At the motor end of a ball screw slide, two bearings of 19 mm outside diameter sit in a 19.01 mm bore, their first face 1.5 mm below the housing's face, and this part must clamp their outer rings and hold them against 148 N of screw thrust. Measured from the screw's axis, the housing has four M3 threads at ±8.84 mm both ways, a collar 11 mm in diameter turns through the middle at up to 4,200 rpm, and a rubber stop is carried on two 2.5 mm pins at ±11.5 mm, 0.5 mm below the axis. The part stands inside a rail channel 40 mm wide whose floor is 15 mm below the axis; 3,000 are needed a year, for dry indoor use.

Clamping is the whole job, so the spigot is 1.8 mm long where the bearings lie 1.5 mm deep. The flange stays 0.3 mm off the housing, and the four screws press on the rings and nothing else. The spigot is 18.97 mm in diameter and centres itself in the bore. Its nose is opened to 16 mm for a depth of 0.6 mm, so it touches only the outer ring.

It is turned from free-cutting steel in one piece, then milled and blackened. The 12 mm bore clears the turning collar by 0.5 mm all round. A full 31 mm flange would reach 15.5 mm below the axis and foul the channel's floor, so two flats bring it to 24 mm and leave 3 mm there. The flange is 3.4 mm thick, which gives the stop's pins that much length to be pressed into, in holes of 2.48 mm.

The part in FreeCAD (millimetres):

```python
"""Bearing lid. z runs from the flange's underside away from the housing, y up from the screw's axis."""

import math
import FreeCAD as App
import Part
from FreeCAD import Vector

LEAD_IN = 0.3
CLEAR_M3 = 3.4
LID_D, LID_FLATS, LID_T, LID_BORE, LID_PCD = 31, 24, 3.4, 12, 25
SPIGOT_D = 18.97
SPIGOT_BORE = 16
SPIGOT_L = 1.8
SPIGOT_RELIEF = 0.6
LID_SCREWS = [(i * LID_PCD / math.sqrt(8), j * LID_PCD / math.sqrt(8)) for i in (-1, 1) for j in (-1, 1)]
BUFFER_PINS = [(side * 11.5, -0.5) for side in (-1, 1)]
PIN_PRESS = 2.48


def turned(outline):
    """A solid of revolution about z from (radius, z) points."""
    points = [Vector(0, r, z) for r, z in outline]
    face = Part.Face(Part.makePolygon(points + points[:1]))
    return face.revolve(Vector(0, 0, 0), Vector(0, 0, 1), 360)


rim, spigot = LID_D / 2, SPIGOT_D / 2
thick, nose = LID_T, -SPIGOT_L
lid = turned([(LID_BORE / 2, thick), (LID_BORE / 2, nose + SPIGOT_RELIEF), (SPIGOT_BORE / 2, nose + SPIGOT_RELIEF), (SPIGOT_BORE / 2, nose), (spigot - LEAD_IN, nose), (spigot, nose + LEAD_IN),
              (spigot, 0), (rim, 0), (rim, thick - LEAD_IN), (rim - LEAD_IN, thick)])
lid = lid.common(Part.makeBox(2 * LID_D, LID_FLATS, 4 * LID_T, Vector(-LID_D, -LID_FLATS / 2, -2 * LID_T)))
holes = [Part.makeCylinder(CLEAR_M3 / 2, 4 * LID_T, Vector(x, y, -2 * LID_T)) for x, y in LID_SCREWS]
holes += [Part.makeCylinder(PIN_PRESS / 2, 4 * LID_T, Vector(x, y, -2 * LID_T)) for x, y in BUFFER_PINS]
lid = lid.cut(holes)

result = lid.removeSplitter()
Part.show(result)
```
